- One wall that closes the rear of a generator's frame and of the terminal box on top of it.
- Heights and widths count from the shaft's axis. Depths count forward from the bearing bracket's four bosses, on which the wall lies.
- Bosses with M5 threads: the upper two at 145 mm radius, the lower two at 140 mm, all at 45° to level. The same screws hold a louvred air cover, 306 mm across.
- The frame's hexagonal shell ends at 3 mm depth. It is 223 mm down at its flat bottom, 122 mm to each side there, with flanks 32.5° from upright.
- Two cast pads for a lifting lug pass through, each 24 mm wide and 50 mm high, centred 183 mm up and 40 mm to each side. No lifting load may reach the wall.
- Box sides at 255 mm: M5 screws at 10 mm depth, at heights of 79, 262 and 445 mm.
- Lid seal at 491 mm: two M5 screws at 10 mm depth, 160 mm to each side.
- IP23, outdoors. 1,200 a year.

A single sheet behind both frame and box saves a joint between them where rain could enter. It is cut from 2 mm DC01, folded on six edges and powder coated.

The three upper flanges, 23 mm deep, take the box's sides and lid. Eight clinch nuts give them M5 threads, for which 2 mm sheet is too thin.

The three lower flanges form a skirt round the frame's shell. It laps the shell by 18 mm with a gap of 1.5 mm, so water runs off outside it, and the welded frame may vary a little.

A 256 mm window admits the cooling air, and the 306 mm cover laps it by 25 mm all round. Four 6.6 mm holes pass the cover's M5 screws to the bosses.

Two slots, 27 mm wide, leave at least 1.5 mm round the cast pads. The lug then bears on iron, and the sheet is never squeezed under a lifting load.

The model, in CadQuery:

```python
"""End panel. Closes both the box and the frame; its skirt laps the lower shell.
Here z counts forward from the wall's rear face, 2 mm behind the bosses, and y upward from the shaft's axis."""

from math import cos, radians, sin, sqrt, tan
import cadquery as cq

BRUSHED_EDGE = 0.2
CLEAR = {3: 3.4, 4: 4.5, 5: 5.5, 6: 6.6, 8: 9, 10: 11, 12: 13.5, 16: 16.5}
CLINCH = {4: (5.4, 7.9, 2), 5: (6.4, 8.7, 2), 6: (8.7, 11, 4)}
HEX_Y = 255
HEX_Z = 223
HEX_LAP_Z = 14
HEX_LEAN = 32.5
REAR_LUG_GRID = (80, 26)
REAR_LUG_PCD = 400
LUG_PAD_PLAY = 1.5
BOX_TOP_Z, BOX_T, BOX_FLANGE = 491, 2, 23
BOX_Y = HEX_Y + BOX_T
BOX_BEND = 2 * BOX_T
BOX_SCREW_EDGE, BOX_SCREW_ZS, LID_SCREW_Y = 12, (79, 262, 445), 160
PANEL_TIP_Z = 36
SKIRT_PLAY = 1.5
REAR_WINDOW_D = 256
REAR_COVER_PCDS = (290, 280)
SPOKES = 4
BOSS_D = 24


def slope_y(z, off=0):
    """Half the hexagon's width at height z, off outside its skin."""
    return HEX_Y - (abs(z) - HEX_LAP_Z) * tan(radians(HEX_LEAN)) + off / cos(radians(HEX_LEAN))


def polar(r, angle):
    return r * cos(radians(angle)), r * sin(radians(angle))


SIDES = (-1, 1)
LUG_BOLT_Z = sqrt(REAR_LUG_PCD ** 2 - REAR_LUG_GRID[0] ** 2) / 2
LUG_PAD_SPOTS = [(s * REAR_LUG_GRID[0] / 2, LUG_BOLT_Z - REAR_LUG_GRID[1] / 2) for s in SIDES]
REAR_SCREW_SPOTS = [polar(REAR_COVER_PCDS[k // 2] / 2, 45 + 90 * k) for k in range(SPOKES)]


def fold_up(start, end, height):
    """A box panel's flange on the edge from start to end; the panel lies on the left."""
    a, b = cq.Vector(start), cq.Vector(end)
    way, half = (b - a).normalized(), (b - a).Length / 2
    c = cos(radians(45))
    inner = BOX_BEND - BOX_T
    flange = (
        cq.Workplane("XY", origin=(0, 0, -half))
        .moveTo(0, 0)
        .threePointArc((BOX_BEND * c, BOX_BEND * (1 - c)), (BOX_BEND, BOX_BEND))
        .lineTo(BOX_BEND, height)
        .lineTo(inner, height)
        .lineTo(inner, BOX_BEND)
        .threePointArc((inner * c, BOX_BEND - inner * c), (0, BOX_T))
        .close()
        .extrude(2 * half)
        .edges()
        .filter(lambda e: e.Center().x > 0.01 and (abs(e.Center().z) > 0.01 or e.Center().y > height - 0.01))
        .chamfer(BRUSHED_EDGE)
    )
    # The root runs on unbroken into the panel
    root = (
        cq.Workplane("XY")
        .box(2 * BRUSHED_EDGE, BOX_T, 2 * half, centered=(False, False, True))
        .translate((-2 * BRUSHED_EDGE, 0, 0))
    )
    plane = cq.Plane(origin=(a + b) * 0.5, xDir=cq.Vector(way.y, -way.x, 0), normal=way * -1)
    return cq.Workplane(obj=flange.union(root).val().moved(cq.Location(plane)))


PANEL_Y, PANEL_TOP_Z = HEX_Y - BOX_BEND, BOX_TOP_Z - BOX_BEND  # where the end panels' bends begin
TOP_FLANGE_Y = BOX_Y - BOX_FLANGE - 1
SKIRT_OFF = BOX_T + SKIRT_PLAY - BOX_BEND  # the end panel's skirt laps the lower shell
SKIRT_Z = -HEX_Z - SKIRT_OFF
SKIRT_Y = slope_y(SKIRT_Z, SKIRT_OFF)
SKIRT_KNEE_Z = SKIRT_Z + (PANEL_Y - SKIRT_Y) / tan(radians(HEX_LEAN))

skirt = [(-PANEL_Y, SKIRT_KNEE_Z), (-SKIRT_Y, SKIRT_Z), (SKIRT_Y, SKIRT_Z), (PANEL_Y, SKIRT_KNEE_Z)]

# The sheet with its window and lug slots, all edges broken
pad_d = BOSS_D + 2 * LUG_PAD_PLAY
part = (
    cq.Workplane("XY")
    .polyline([*skirt, (PANEL_Y, PANEL_TOP_Z), (-PANEL_Y, PANEL_TOP_Z)])
    .close()
    .moveTo(0, 0)
    .circle(REAR_WINDOW_D / 2)
    .pushPoints(LUG_PAD_SPOTS)
    .slot2D(REAR_LUG_GRID[1] + pad_d, pad_d, 90)
    .extrude(BOX_T)
    .faces("|Z")
    .edges()
    .chamfer(BRUSHED_EDGE)
)

# The flanges for the side panels and the lid
part = (
    part
    .union(fold_up((PANEL_Y, PANEL_TIP_Z), (PANEL_Y, PANEL_TOP_Z), BOX_FLANGE))
    .union(fold_up((TOP_FLANGE_Y, PANEL_TOP_Z), (-TOP_FLANGE_Y, PANEL_TOP_Z), BOX_FLANGE))
    .union(fold_up((-PANEL_Y, PANEL_TOP_Z), (-PANEL_Y, PANEL_TIP_Z), BOX_FLANGE))
)

# The holes for the clinch nuts
side_holes = (
    cq.Workplane("YZ", origin=(-BOX_Y, 0, 0))
    .pushPoints([(z, BOX_SCREW_EDGE) for z in BOX_SCREW_ZS])
    .circle(CLINCH[5][0] / 2)
    .extrude(2 * BOX_Y)
)
lid_holes = (
    cq.Workplane("XZ", origin=(0, BOX_TOP_Z, 0))
    .pushPoints([(s * LID_SCREW_Y, BOX_SCREW_EDGE) for s in SIDES])
    .circle(CLINCH[5][0] / 2)
    .extrude(BOX_BEND)
)
part = part.cut(side_holes).cut(lid_holes)

# The skirt
for start, end in zip(skirt, skirt[1:]):
    a, b = cq.Vector(start), cq.Vector(end)
    relief = (b - a).normalized() * (BOX_T / 2)
    part = part.union(fold_up(a + relief, b - relief, BOX_FLANGE))

# The rear cover's screw holes
rear_holes = cq.Workplane("XY").pushPoints(REAR_SCREW_SPOTS).circle(CLEAR[6] / 2).extrude(BOX_T)
result = part.cut(rear_holes)
```
